A small coreless motor drives a toy quadcopter's rotor through one pair of spur gears. Design the driving gear.

- Motor shaft: plain, 1.0 mm across, standing 5.2 mm out of the motor's face.
- Mating gear: acetal, 61 teeth, module 0.4, 20 degree pressure angle, profile shift -0.4, teeth thinned by 0.08 mm. Its axis is 14.0 mm from the motor's, and its teeth lie 2.3 to 4.7 mm below the motor's face.
- The motor is lowered into its seat with this gear already on, through a hole 5.8 mm across.
- Torque up to 1.5 mN m; about 26,000 rpm in hover and 33,000 at most.
- It runs dry, open to dust, and must not slip on the shaft.
- It is fitted with a light bench press.
- 400,000 a year.

The 14 mm centres and the 61-tooth gear leave 9 teeth. So few would be badly undercut at 20 degrees, so the profile is shifted outward by 0.4 of the module, which matches the mating gear's -0.4. The tip circle is 4.7 mm and passes the 5.8 mm hole.

It is moulded in nylon 6, because unlike plastics wear each other less when they run dry, and the mating gear is acetal.

The shaft is plain, so the bore must grip by itself. It is a 0.9 mm square with rounded corners: four flats, each 0.05 mm tight, hold the shaft, and the corners take the plastic that they displace. That spares the thin hub, which has about 0.9 mm left behind the corners. A cone at one end leads the shaft in.

The teeth are 4 mm long against 2.4 mm on the gear, so a small error in pressing depth does not shorten the contact.

The part in FreeCAD (millimetres):

```python
"""Pinion, drawn with the motor above it: z = 0 is its lower end, flush with the shaft's end, 5.2 mm below the motor's face."""

import math
import FreeCAD as App
import Part
from FreeCAD import Vector

MODULE = 0.4
PINION_TEETH = 9
SHIFT = 0.4
PINION_BACKLASH = 0.02
MOTOR_SHAFT_D = 1
CRUSH = 0.1
PINION_H = 4


def polar(r, degrees):
    return Vector(r * math.cos(math.radians(degrees)), r * math.sin(math.radians(degrees)), 0)


def toothed(teeth, shift, backlash):
    """A spur gear's outline, 20 degree involute, a tooth on +x."""
    pitch, pressure = MODULE * teeth / 2, math.radians(20)
    base, tip, root = pitch * math.cos(pressure), pitch + MODULE * (0.95 + shift), pitch - MODULE * (1.25 - shift)
    involute = lambda r: math.tan(math.acos(min(base / r, 1))) - math.acos(min(base / r, 1))
    half = lambda r: math.degrees((MODULE * (math.pi / 2 + 2 * shift * math.tan(pressure)) - backlash) / (2 * pitch) + involute(pitch) - involute(r))
    radii, edges = (root, (root + tip) / 2, tip), []
    for k in range(teeth):
        at = 360 * k / teeth
        up, down = [polar(r, at - half(r)) for r in radii], [polar(r, at + half(r)) for r in radii[::-1]]
        edges += [
            Part.Arc(*up).toShape(),
            Part.LineSegment(up[-1], down[0]).toShape(),
            Part.Arc(*down).toShape(),
            Part.LineSegment(down[-1], polar(root, at + 360 / teeth - half(root))).toShape(),
        ]
    return Part.Face(Part.Wire(edges))


pinion = toothed(PINION_TEETH, SHIFT, PINION_BACKLASH).extrude(Vector(0, 0, PINION_H))

# Four flats grip the plain shaft; the corners take what they displace, which spares the hub
side = MOTOR_SHAFT_D - CRUSH
bore = Part.makeBox(side, side, PINION_H, Vector(-side / 2, -side / 2, 0))
bore = bore.makeFillet(0.15, [e for e in bore.Edges if abs(e.BoundBox.ZLength - PINION_H) < 0.01])
pinion = pinion.cut(bore)

r = (MOTOR_SHAFT_D - 0.2) / 2
pinion = pinion.cut(Part.makeCone(r, r + 0.35, 0.35, Vector(0, 0, PINION_H - 0.35)))  # lead-in

result = pinion
Part.show(result)
```
